- A fixed horn on a robot beetle's head. It holds an infrared ranger that watches the ground ahead.
- Datum: the head's flat top, on the centre line between the front hips; x to the right, y forward, z up.
- Head: pilots of 1.6 mm, 6.5 deep, for 2 mm countersunk thread-forming screws at (-8.2, 0) and (-13.6, 0); a 2.6 mm hole, 2.6 deep, at (-12, -4.2). Stay left of x = -0.2; the other mandible begins at x = 0.2.
- Ranger: flat back 29.5 x 13 mm, two ears of 3.75 mm radius, holes 37 apart for M2.5 screws. Centre of its back at (-21.0, 24.4, 22.9); hole line along (-0.485, 0.450, 0.750).
- It looks forward, 25° down and 10.6° inward.
- A hand may push the tip back with 20 N, square to the ranger's back.
- The ranger may be changed several times.
- 20 a year, indoors.

The ranger's position and aim fix a sloping seat, so I build the horn as a bar behind that seat, running down into a foot. The bar's rounded tip has a 4 mm radius, just covering the ranger's ear.

A push on the tip bends the bar most near the root, so it thickens from 6 mm at the tip to 9 mm at the lower ranger hole and 11.5 mm at the foot. At that hole, 37 mm below the push, 740 N mm gives under 10 MPa.

The foot is 5 mm thick, with its heel 6 mm behind the screws. Tipping over that heel pulls about 80 N on each screw. A pin and the two countersunk screws together fix the angle.

The 3.5 mm holes in the seat take brass inserts, because the ranger's screws will be undone again. It is solid PETG, printed on the foot's inner side, so the layers run unbroken from foot to bar.

CAD program (CadQuery, mm):

```python
"""Left mandible."""

import cadquery as cq

WALL, PLAY, EDGE = 2, 0.2, 0.8
PIN_D = 2.4
PIN_H = 2
CLEAR = 2.4
SINK_D = 4
HEAD_BORE = 4.4
LEAD_IN = 0.3
JAW_ROOT, JAW_RISE, JAW_SPLAY = (6, 8.6), 59, 29
JAW_TWIST = 11  # turns the ranger's seat inward
JAW_L, JAW_T, JAW_ROOT_R, JAW_TIP_R, JAW_SET, JAW_SUNK, JAW_BEVEL = 50, 6, 5.8, 4, -1.8, 8, 0.4
JAW_FOOT, JAW_FOOT_T, JAW_CREST, JAW_SCREWS_X, JAW_PIN = (17, -6, 14), 5, 3, (8.2, 13.6), (12, -4.2)
JAW_BACK = [(-JAW_SUNK, 11.5), (2, 11.5), (5, 10), (8, 9.4), (13, 9), (JAW_L, JAW_T)]  # thickness along the bar
RANGER_HOLES = 37
JAW_INSERT = (3.5, 3)  # brass heat-set insert M2.5
RANGER_Y = JAW_L - RANGER_HOLES / 2
ROOM = 100  # size of the blocks that trim the foot and the bar


def jaw_frame(side):
    """A mandible on top of the head mount: y runs to its tip, z to its back."""
    return (
        cq.Location((side * JAW_ROOT[0], JAW_ROOT[1], 0))
        * cq.Location((0, 0, 0), (1, 0, 0), JAW_RISE)
        * cq.Location((0, 0, 0), (0, 0, 1), -side * JAW_SPLAY)
        * cq.Location((0, 0, 0), (0, 1, 0), side * JAW_TWIST)
        * cq.Location((0, 0, JAW_SET))
    )


def make_right_mandible():
    """Stands on the head mount at z = 0, its foot beside x = 0."""
    frame = jaw_frame(1)

    # The back sweeps up toward the root and blends into the foot; its edges are bevelled, the outer one more
    sections, side = [], JAW_T - EDGE
    for y, thick in JAW_BACK:
        half = JAW_TIP_R + (JAW_ROOT_R - JAW_TIP_R) * (JAW_L - y) / (JAW_L + JAW_SUNK)
        bevel = EDGE + (thick - JAW_T) * JAW_BEVEL
        corners = [(-half, 0), (half, 0), (half, side), (half + side - thick, thick), (bevel - half, thick), (-half, thick - bevel)]
        sections.append(cq.Wire.makePolygon([cq.Vector(x, y, z) for x, z in corners], close=True))
    tip = (
        cq.Workplane("XZ", origin=(0, JAW_L, 0))
        .polyline([(0, 0), (JAW_TIP_R, 0), (JAW_TIP_R, side), (JAW_TIP_R - EDGE, JAW_T), (0, JAW_T)])
        .close()
        .revolve(180, (0, 0, 0), (0, 1, 0))
    )
    bar = (
        cq.Workplane(obj=cq.Solid.makeLoft(sections, True))
        .union(tip)
        .copyWorkplane(cq.Workplane("YX", origin=(0, RANGER_Y, 0)))
        .rarray(RANGER_HOLES, 1, 2, 1)
        .cskHole(JAW_INSERT[0], JAW_INSERT[0] + 2 * LEAD_IN, 90, depth=JAW_INSERT[1] + 1)
    )

    # Foot with a sloping heel and toe, flush in front with the ranger's seat
    length, heel, toe = JAW_FOOT
    section = [(heel, 0), (toe, 0), (toe, WALL / 2), (JAW_CREST, JAW_FOOT_T), (-JAW_CREST, JAW_FOOT_T), (heel, WALL)]
    above_seat = cq.Workplane("XY").box(ROOM, ROOM, ROOM, centered=(True, True, False))
    beside_middle = cq.Workplane("XY", origin=(PLAY, 0, 0)).box(ROOM, ROOM, ROOM, centered=(False, True, False))
    jaw = (
        cq.Workplane("YZ")
        .polyline(section)
        .close()
        .extrude(length)
        .faces(">X")
        .edges(">Z")
        .chamfer(EDGE)
        .intersect(cq.Workplane(obj=above_seat.val().moved(frame)))
        .union(cq.Workplane(obj=bar.val().moved(frame)))
        .intersect(beside_middle)
    )

    # Locating pin that points down, with a lead-in
    pin = cq.Workplane("XY").moveTo(*JAW_PIN).circle(PIN_D / 2).extrude(-PIN_H).faces("<Z").chamfer(LEAD_IN)

    screws = [(x, 0) for x in JAW_SCREWS_X]
    foot_top = cq.Workplane("XY", origin=(0, 0, JAW_FOOT_T))
    head_bores = foot_top.pushPoints(screws).circle(HEAD_BORE / 2).extrude(JAW_T)
    return (
        jaw.union(pin)
        .copyWorkplane(foot_top)
        .pushPoints(screws)
        .cskHole(CLEAR, SINK_D, 90, depth=JAW_FOOT_T)
        .cut(head_bores)
    )


result = make_right_mandible().mirror("YZ")
```
